Air for a ceiling fan passes a punched guard in the housing's top and must enter the spinning wheel smoothly, with little leaking back round the wheel's eye. This part leads it in.

- Datum: the flat underside of the top, on the wheel's axis.
- Fixing holes in the top: six of 3.3 on a circle of 370.
- The guard's openings lie within a circle of 266.
- The wheel's eye is 259 in bore; its edge lies 28 below the datum.
- The wheel turns at up to 1350 rpm on soft mounts and can shift 2 sideways at a knock.
- Inside the eye, the blades' tips lie 39 below the datum.
- The top is flat and free to a radius of 270.
- Flow 0.35 to 0.44 m³/s, at 0 to 40 °C.
- Yearly need: 1,500.

The neck has to enter the eye without touching it. With 3 mm of running gap, one more than the wheel's sideways shift, and a wall of 1.52 mm, the throat comes to 259 − 2 x 4.52 = 250 mm. At 0.44 m³/s the air passes it at about 9 m/s.

The neck ends 32 mm below the top. That laps the eye's edge by 4 mm and stays 7 mm clear of the blades.

The mouth is rounded to 18 mm on the air side, so the air follows it into the throat. This opens the mouth to 286 mm at the top, wider than the guard's field, and no opening is blocked. The flange runs out to 390 mm, 10 mm past the rivet circle.

A round flared part like this is spun from 5052 aluminium sheet as a cup. The six holes are drilled in a jig and the cup's bottom is milled away.

The part in FreeCAD (millimetres):

```python
"""Inlet ring, drawn upside down: z = 0 is the underside of the housing's top, and z runs down towards the wheel."""

import math

import FreeCAD as App
import Part
from FreeCAD import Vector

THICK = 1.52
HEAVY = 2.28
RIVET_HOLE = 3.3
RING_D, RING_PCD, THROAT_D, BELL_R = 390, 370, 250, 18
RING_H = 32
UP = Vector(0, 0, 1)


def circle(d, count, start=0):
    angles = [math.radians(start + i * 360 / count) for i in range(count)]
    return [Vector(d / 2 * math.cos(a), d / 2 * math.sin(a), 0) for a in angles]


RING_RIVETS = circle(RING_PCD, 6, 30)


def pierce(shape, places, d):
    holes = [Part.makeCylinder(d / 2, 3 * HEAVY, p - UP * (1.5 * HEAVY), UP) for p in places]
    return shape.cut(holes)


def bell(throat_d, outer_d, height, radius, t):
    """Flared ring: the flange lies on z = 0 and the neck rises from it."""
    throat, outer = throat_d / 2, outer_d / 2
    bend = throat + radius

    def bend_point(r):
        return Vector(bend - r * math.sqrt(0.5), 0, radius - r * math.sqrt(0.5))

    face_top = Vector(throat, 0, height)
    face_neck = Vector(throat, 0, radius)
    face_flange = Vector(bend, 0, 0)
    face_rim = Vector(outer, 0, 0)
    back_rim = Vector(outer, 0, t)
    back_flange = Vector(bend, 0, t)
    back_neck = Vector(throat + t, 0, radius)
    back_top = Vector(throat + t, 0, height)

    section = Part.Wire([
        Part.LineSegment(face_top, face_neck).toShape(),
        Part.Arc(face_neck, bend_point(radius), face_flange).toShape(),
        Part.LineSegment(face_flange, face_rim).toShape(),
        Part.LineSegment(face_rim, back_rim).toShape(),
        Part.LineSegment(back_rim, back_flange).toShape(),
        Part.Arc(back_flange, bend_point(radius - t), back_neck).toShape(),
        Part.LineSegment(back_neck, back_top).toShape(),
        Part.LineSegment(back_top, face_top).toShape(),
    ])
    return Part.Face(section).revolve(Vector(0, 0, 0), UP, 360)


ring = bell(THROAT_D, RING_D, RING_H, BELL_R, THICK)
ring = pierce(ring, RING_RIVETS, RIVET_HOLE)

result = ring
Part.show(result)
```
